One endless track carries and drives each side of a pipe crawler over wet concrete and rubble. In its mid-plane, from the point midway between the axles, sprockets of 78 mm radius sit at ±210 mm, idlers of 40 mm radius at ±113 mm and 91 mm up (adjustable from 85.5 to 100), and five support wheels of 18 mm radius 60 mm down. All are 30 mm wide; each sprocket has 16 pockets, 13 mm long, 5 mm deep and open at least 9 mm either side of the mid-plane, and the other wheels have a central groove 20 mm wide and at least 5.5 mm deep. Walls stand 34 mm inboard and 32 mm outboard. It pulls up to 366 N and carries 211 N; 80 a year.

Rubber grips wet concrete but stretches, so natural rubber is cured round an endless aramid band, 48 x 1 mm, which sets the length. The band lies 4 mm from the inner face and measures 1,381 mm. Divided into 43 pitches that is 32.1 mm, against 2π × 82 / 16 = 32.2 mm at the sprocket.

- **Width:** 60 mm leaves 4 mm inboard and 2 mm outboard.
- **Drive teeth:** 16 mm wide, 4.5 mm high and 8 mm long at the root, they enter the pockets with room for dirt. About six engage at once, so 366 N shears them at 366 / (6 × 8 × 16) = 0.48 MPa.
- **Guide lugs:** two rows, 11 mm high, run 0.5 mm outside the 30 mm wheels. The rows are staggered by 8.4 mm.
- **Cleats:** 11.5 mm high, one per pitch.

Pins in the mould hold the band's edges in place. They leave 2.5 mm holes in the track's sides. These holes reach 4 mm from the inner face, but the band begins at 3.5 mm, so plain round pins would lift its edges by 0.5 mm. Each pin therefore has a flat at its end, 0.5 mm deep and 5 mm long, for the band to lie on. The band fills the room over the flat, so the program cuts plain round holes.

CAD program (CadQuery, mm):

```python
"""Main track."""

import math
import cadquery as cq

AXLE_Y, AXLE_Z = 210, 96
ROLLER_D = 80
HUMP_Y, HUMP_Z = 113, 187                                       # axes of the upper rollers
TRACK_WIDTH, CARCASS, CORD_LINE = 60, 6.5, 4
BAND_WIDTH, BAND = 48, 1                            # the aramid band on the cord line
BAND_PIN, BAND_PIN_REACH = 2.5, 11                  # the mould's pins carry the band's edges and draw out along the axle, leaving holes
CLEAT_HEIGHT, CLEAT_LENGTH = 11.5, 10.5
LUG_X, LUG_HEIGHT, LUG_LENGTH = 15.5, 11, 6.5
LUG_SHIFT = 4.2                                     # the two rows of lugs are staggered so that the mould opens
TOOTH_WIDTH, TOOTH_HEIGHT, TOOTH_ROOT, TOOTH_TIP = 16, 4.5, 8, 5        # drive teeth between the lugs
MAIN_PITCHES = 43
SPROCKET_R = 78


def belt_line(circles, by=0):
    """The edges of the outline that a belt takes round circles (u, v, radius), given anticlockwise,
    from the start of the run that leaves the first circle; by grows it."""
    runs = []
    for (u0, v0, r0), (u1, v1, r1) in zip(circles, circles[1:] + circles[:1]):
        runs.append(math.atan2(v1 - v0, u1 - u0) - math.acos((r0 - r1) / math.hypot(u1 - u0, v1 - v0)))

    def rim(k, angle):
        u, v, r = circles[k % len(circles)]
        return cq.Vector(u + (r + by) * math.cos(angle), v + (r + by) * math.sin(angle), 0)

    edges = []
    for k, (leave, after) in enumerate(zip(runs, runs[1:] + runs[:1])):
        wrap = (after - leave) % math.tau
        edges += [cq.Edge.makeLine(rim(k, leave), rim(k + 1, leave)),
                  cq.Edge.makeThreePointArc(rim(k + 1, leave), rim(k + 1, leave + wrap / 2), rim(k + 1, after))]
    return edges


def belt_ring(loop, inner, outer, width):
    """An endless belt between two offsets from the loop, centred on its width."""
    wires = [cq.Wire.assembleEdges(belt_line(loop, by)) for by in (outer, inner)]
    return cq.Workplane("XY").newObject(wires).toPending().extrude(width).translate((0, 0, -width / 2))


# the top run comes first: the first cleat sits at its middle
MAIN_LOOP = [(HUMP_Y, HUMP_Z - AXLE_Z, ROLLER_D / 2), (-HUMP_Y, HUMP_Z - AXLE_Z, ROLLER_D / 2), (-AXLE_Y, 0, SPROCKET_R), (AXLE_Y, 0, SPROCKET_R)]


def track_stations(loop, pitches, shift=0.0):
    """A place at each pitch of a track, on its inner face: x outward, y along the axles, z along the track."""
    line = belt_line(loop, CORD_LINE)
    length = sum(edge.Length() for edge in line)
    stations = []
    for k in range(pitches):
        along = (line[0].Length() / 2 + length * (k + shift) / pitches) % length
        for edge in line:
            if along <= edge.Length():
                break
            along -= edge.Length()
        at, way = edge.positionAt(along / edge.Length()), edge.tangentAt(along / edge.Length())
        out = cq.Vector(way.y, -way.x, 0)
        stations.append(cq.Location(cq.Plane(at - out * CORD_LINE, out, way)))
    return stations


def track_blocks():
    """The cleat, a lug and the drive tooth of one pitch, each sunk into the carcass."""
    edge, top = TRACK_WIDTH / 2 - 0.5, CARCASS + CLEAT_HEIGHT
    cleat = (
        cq.Workplane("XY")
        .box(top - CARCASS / 2, 2 * edge, CLEAT_LENGTH)
        .edges("|Z and >X")
        .fillet(CLEAT_HEIGHT)
        .translate(((top + CARCASS / 2) / 2, 0, 0))
    )
    lug = (
        cq.Workplane("XY")
        .moveTo(0, edge)
        .lineTo(2, edge)
        .lineTo(2, LUG_X)
        .lineTo(-LUG_HEIGHT, LUG_X)
        .lineTo(-LUG_HEIGHT, LUG_X + 2.5)
        .radiusArc((0, edge), 18)
        .close()
        .extrude(LUG_LENGTH)
        .translate((0, 0, -LUG_SHIFT - LUG_LENGTH / 2))
    )
    flank = [(2, TOOTH_ROOT / 2), (0, TOOTH_ROOT / 2), (-TOOTH_HEIGHT, TOOTH_TIP / 2)]
    tooth = (
        cq.Workplane("XZ")
        .polyline(flank + [(u, -v) for u, v in reversed(flank)])
        .close()
        .extrude(TOOTH_WIDTH)
        .translate((0, TOOTH_WIDTH / 2, 0))
    )
    return cleat, lug, tooth


def track(loop, pitches):
    """An endless track round axles along z, moulded round its band."""
    cleat, lug, tooth = track_blocks()
    other_lug = lug.rotate((0, 0, 0), (1, 0, 0), 180)
    stations = track_stations(loop, pitches)
    blocks = [block.val().moved(place) for place in stations for block in (cleat, lug, other_lug)]
    blocks += [tooth.val().moved(place) for place in track_stations(loop, pitches, 0.5)]

    # the band lies on a flat at each pin's end, 0.5 deep and 5 long; the band's own room, cut last, takes in what the flat leaves
    pin = (
        cq.Workplane("XZ", origin=(CORD_LINE - BAND_PIN / 2, TRACK_WIDTH / 2, 0))
        .circle(BAND_PIN / 2)
        .extrude(BAND_PIN_REACH)
    )
    other_pin = pin.rotate((0, 0, 0), (1, 0, 0), 180)
    pins = [p.val().moved(place) for place in stations for p in (pin, other_pin)]

    # the endless aramid band that gives a track its length
    band = belt_ring(loop, CORD_LINE - BAND / 2, CORD_LINE + BAND / 2, BAND_WIDTH)

    return (
        belt_ring(loop, 0, CARCASS, TRACK_WIDTH)
        .union(cq.Workplane("XY").newObject(blocks))
        .cut(cq.Workplane("XY").newObject(pins))
        .cut(band)
    )


result = track(MAIN_LOOP, MAIN_PITCHES)
```
